In a two-stage planetary gearhead, something must carry the first stage's three planets and drive the second stage as its sun. Datum s = 0 is the rear face of the output carrier; s grows toward the motor.

- Second-stage planets: 18 teeth, module 0.8, 20°, no profile shift, s = 0.55 to 10.55, centres 13.425 mm off the axis. The ring has 51 teeth and the stage ratio is 4.4.
- A loose plate with a 15 mm bore ends at s = 12.1.
- First-stage planets turn on three 5 mm h6 hardened pins, also 13.425 mm off the axis. Their thrust plate starts at s = 16.3.
- The ring's tooth tips are 40 mm across.
- Peak torque 3.7 N m at up to 700 r/min, in grease. The planets must share the load without a bearing here.
- Yearly need: 6,000.

A ratio of 4.4 with a 51-tooth ring gives a 15-tooth sun. A profile shift of 0.3 suits the 13.425 mm centres. Plate and sun make two plain levels with straight teeth, which a press can form in one stroke, so the piece is sintered and needs no joint between gear and plate.

The plate is 39 mm across and 4 mm thick, which leaves 0.5 mm to the ring all round and 0.2 mm to the loose plate. The sun is 11.8 mm long, covers the whole planet face and stops 0.5 mm short of the output carrier. With no bearing, the piece floats until all three planets carry.

Each planet takes 3.7 / (3 × 0.006) = 206 N at the sun. Such small teeth harden right through, so they are tempered to 40 HRC to stay tough. The pin holes are ground after hardening, only 0.018 mm under the pins, because a heavier press could crack sintered steel.

The model, in CadQuery:

```python
"""First carrier. The plate carries the first planets; its front is the sun of the second stage.

z = 0 is the front face of the plate, at s = 12.3, and z grows toward the motor, as s does.
"""

from math import acos, cos, degrees, pi, radians, sin, tan
import cadquery as cq

EDGE = 0.3  # chamfer of small seats and plain edges
SINTER_FIT = 0.018  # a pin is this much over its hole, as sintered steel would crack under more: h6 in a ground hole, with retaining compound
MODULE, PRESSURE_ANGLE, THINNING = 0.8, 20, 0.05
SUN_TEETH = 15
PLANETS = 3
SHIFT = 0.3  # of suns and ring
PIN_CIRCLE = 26.85
PIN_D = 5
CARRIER_D, FIRST_CARRIER_T, SECOND_SUN_L = 39, 4, 11.8


def polar(radius, angle):
    return radius * cos(radians(angle)), radius * sin(radians(angle))


def ring_of(circle, count, start=0):
    return [polar(circle / 2, start + 360 * k / count) for k in range(count)]


PINS = ring_of(PIN_CIRCLE, PLANETS, 180 / PLANETS)


def involute_flank(teeth, shift, thinning, inner, outer, steps=5):
    """Radius and angle from the tooth's middle, at points from the inner radius to the outer."""
    pitch, alpha = MODULE * teeth / 2, radians(PRESSURE_ANGLE)
    base = pitch * cos(alpha)
    half = (MODULE * (pi / 2 + 2 * shift * tan(alpha)) - thinning) / (2 * pitch) + tan(alpha) - alpha
    first, last = (tan(acos(base / max(radius, base))) for radius in (inner, outer))
    rolls = [first + (last - first) * k / (steps - 1) for k in range(steps)]
    return [(radius := base * (1 + roll**2) ** 0.5, degrees(half - roll + acos(base / radius))) for roll in rolls]


def gear_outline(teeth, shift=0.0, thinning=THINNING):
    """Involute teeth, the first on +x."""
    root = MODULE * (teeth - 2.5 + 2 * shift) / 2
    tip = MODULE * (teeth + 2 + 2 * shift) / 2
    flank, step = involute_flank(teeth, shift, thinning, root, tip), 360 / teeth
    (foot_r, foot), (_, crest) = flank[0], flank[-1]
    outline = cq.Workplane("XY").moveTo(*polar(root, -foot))
    for middle in (k * step for k in range(teeth)):
        rising = [polar(radius, middle - angle) for radius, angle in flank]
        falling = [polar(radius, middle + angle) for radius, angle in reversed(flank)]
        if foot_r > root + 0.01:
            outline = outline.lineTo(*rising[0])
        outline = (
            outline.spline(rising[1:], includeCurrent=True)
            .threePointArc(polar(tip, middle), polar(tip, middle + crest))
            .spline(falling[1:], includeCurrent=True)
        )
        if foot_r > root + 0.01:
            outline = outline.lineTo(*polar(root, middle + foot))
        outline = outline.threePointArc(polar(root, middle + step / 2), polar(root, middle + step - foot))
    return outline.close()


carrier = (
    cq.Workplane("XY")
    .circle(CARRIER_D / 2)
    .extrude(FIRST_CARRIER_T)
    .faces(">Z")
    .workplane(origin=(0, 0, FIRST_CARRIER_T))
    .pushPoints(PINS)
    .cskHole(PIN_D - SINTER_FIT, PIN_D + 2 * EDGE, 90)
    .union(gear_outline(SUN_TEETH, SHIFT).extrude(-SECOND_SUN_L))
)

result = carrier
```
